An indexing head for milling tables is lined up by two of these, standing 76.2 mm apart under its cast-iron base and dropping into a 5/8 in (15.875 mm) T-slot before the table bolts are tightened. Each sits in a 12.7 mm bore, 11 mm deep, and may reach no more than 10 mm below the base. If the bolts slip, a hard pull on the head's lever puts about 0.7 kN sideways on each; coolant, chips and frequent refitting are normal, and 2,400 are needed a year.

The pin has to fill the slot closely and keep its size through years of being dropped onto table edges, so I turn it from O1 tool steel, harden it to 54 HRC and grind it. The head is 15.87 mm across, 0.005 mm under the slot, and stands 8.9 mm proud with a 1 mm chamfer to find its way in.

The shank is 12.73 mm, a 0.03 mm press in the bore, so no screw is needed. It is 9 mm long, which leaves 2 mm below it for chips and trapped air, and a 0.6 mm chamfer starts the press. The step between the diameters seats on the base and fixes the height. Strength is no issue: 700 N on the shank's 127 mm² is under 6 MPa in shear.

CAD program (CadQuery, mm):

```python
"""Locating pin."""

import cadquery as cq

PIN_D = 15.87
PIN_PROUD = 8.9
PIN_SEAT_D = 12.7
PIN_DEPTH = 11
PIN_SHANK_D = PIN_SEAT_D + 0.03

shank, length = PIN_SHANK_D, PIN_DEPTH - 2
pin = (
    cq.Workplane("XY")
    .circle(PIN_D / 2)
    .extrude(-PIN_PROUD)
    .faces("<Z")
    .edges()
    .chamfer(1)
    .faces(">Z")
    .workplane()
    .circle(shank / 2)
    .extrude(length)
    .faces(">Z")
    .edges()
    .chamfer(0.6)
)

result = pin
```
